Between a robot's shoulder casting and its 9.2 kg servo motor, this part has to centre the motor on the reducer within 0.03 mm, seal the grease and let fresh grease in. From the casting's seat, a 137 mm H7 bore leads to the reducer's rear edge 5 mm further in, and four M6 threads lie on a 151 mm circle at 30° from the forward horizontal and every 90°; the seat is the floor of a 170 mm recess, about 3 mm deep at the top and 7 mm at the bottom. The motor's face must stand 14 mm behind the seat for its shaft to reach, with a 110 mm pilot 6 mm long, which carries its own O-ring, and four M8 screws on a 145 mm circle at 45°; its torque is under 10 N·m, and 1,000 are needed a year.

Alignment decides this part, since the load is small. I turn a 168 mm disc, 14 mm thick, from 6061-T6. The motor's pilot enters a 110 mm bore. On the other side a spigot of 136.97 mm is ground to size and enters the reducer's own bore. With 0.03 mm of play there and 0.01 mm at each bought pilot, the motor stays within 0.025 mm of the reducer at nominal sizes.

The spigot ends 0.3 mm short of the reducer. Its last 2 mm are stepped down by 1.2 mm to take an O-ring against the bore.

Four M6 screws hold the disc to the casting. Their heads are sunk 7 mm because the motor's flange partly covers them. The four M8 threads for the motor lie outside the seal, so they can go right through. A 4 mm grease way runs in from the rim to the central bore, and an M8×1 taper plug closes it. The plug must come out while the disc is bolted on, past the recess's wall, which stands 1 mm from the rim. With the way 22.5° below the forward horizontal and in the middle of the disc's thickness, the wall would rise 5.6 mm from the seat and cover 2.6 mm of the 8 mm thread. So I point the way 82.5° above the forward horizontal, where the wall rises only 3.1 mm, and set its axis 6 mm from the motor's face. The thread then begins 4 mm from the seat and clears the wall by 0.9 mm. The way opens into the bore 4 to 8 mm from the motor's face, just past the pilot's O-ring. The pilot covers half of that mouth, and the grease goes in through the other half. The tube that feeds it may be at most 9 mm thick where it passes the wall.

The part in OpenSCAD (millimetres):

```openscad
/*
J2 adapter, for the shoulder axis. +z points to the reducer, and +x out along the grease way.
On the robot +x points 82.5 degrees above the forward horizontal, so all holes are drawn 82.5 degrees further back than they sit there.
*/

$fn = 96;
eps = 0.01;

ADAPTER_FIT = 0.03;  // ground spigot in a ground seat: with both pilots, the motor stays within 0.025 of its reducer
SCREW_CLEAR = 6.6;
SCREW_HEAD = 10;
GLAND = [2, 1.2];  // width and depth of an O-ring's groove
TAPER_PLUG = [8, 1];  // DIN 906 M8x1, which seals in its thread

// MOTOR_130
motor_pilot = 110;
motor_pcd = 145;
motor_screw = 8;

// UA25
reducer_spigot_d = 137;
reducer_spigot = 14;
reducer_pcd = 151;
reducer_screws = 12;

J2_CASE_X = 49;
J2_ADAPTER_X = [16, 30];
POINT = tan(20);

ADAPTER_TURN = 82.5;  // the grease way points up, where the wall of the casting's recess is low
J2_INLET_Z = 6;  // the plug clears that wall by 0.9, and the way opens just past the O-ring of the motor's pilot
J2_ADAPTER_D = 168;
J2_ADAPTER_THICK = J2_ADAPTER_X[1] - J2_ADAPTER_X[0];
J2_ADAPTER_ROOM = J2_CASE_X - reducer_spigot - J2_ADAPTER_X[1];
J2_ADAPTER_SCREW = 6;

module ring(pcd, count, start = 0) {
    for (k = [0 : count - 1])
        rotate([0, 0, start + 360 * k / count])
            translate([pcd / 2, 0, 0])
                children();
}

// A drilled hole from z = 0 up, with its conical point beyond the depth.
module drilled(d, depth) {
    rotate_extrude()
        polygon([[0, -eps], [d / 2, -eps], [d / 2, depth], [0, depth + POINT * d / 2]]);
}

module flat_hole(d, depth) {
    translate([0, 0, -eps])
        cylinder(h = depth + eps, d = d);
}

module grease_way(length, d = 4, thread = 11) {
    drilled(d, length);
    // taper plug
    flat_hole(TAPER_PLUG[0], thread);
    drilled(TAPER_PLUG[0] - TAPER_PLUG[1], thread + 2 * TAPER_PLUG[1]);
}

// z = 0 is the motor's face. The spigot fills the room before the reducer's case, and its stepped tip enters an O-ring.
module adapter_body(d, thick, room) {
    bore = motor_pilot / 2;
    spigot = (reducer_spigot_d - ADAPTER_FIT) / 2;
    step = reducer_spigot_d / 2 - GLAND[1];
    tip = thick + room - 0.3;

    rotate_extrude($fn = 360)
        polygon([
            [bore + 1, 0], [d / 2 - 1, 0], [d / 2, 1], [d / 2, thick],
            [spigot, thick], [spigot, tip - GLAND[0]],
            [step, tip - GLAND[0]], [step, tip - 0.6], [step - 0.4, tip],
            [step - 3, tip], [step - 3, thick], [bore, thick], [bore, 1]
        ]);
}

module adapter_cuts(thick, screw) {
    // motor
    ring(motor_pcd, 4, 45 - ADAPTER_TURN)
        flat_hole(motor_screw, thick + 1);

    // four places between the case's screws
    ring(reducer_pcd, 4, 360 / reducer_screws - ADAPTER_TURN) {
        flat_hole(SCREW_HEAD + 1, screw + 1);  // screw heads
        flat_hole(SCREW_CLEAR, thick + 1);  // screws
    }
}

// The grease goes on through the reducer, and leaves by the lower arm's hub.
module grease_inlet(d, level) {
    translate([d / 2, 0, level])
        rotate([0, -90, 0])
            grease_way(31);
}

difference() {
    adapter_body(J2_ADAPTER_D, J2_ADAPTER_THICK, J2_ADAPTER_ROOM);
    adapter_cuts(J2_ADAPTER_THICK, J2_ADAPTER_SCREW);
    grease_inlet(J2_ADAPTER_D, J2_INLET_Z);
}
```
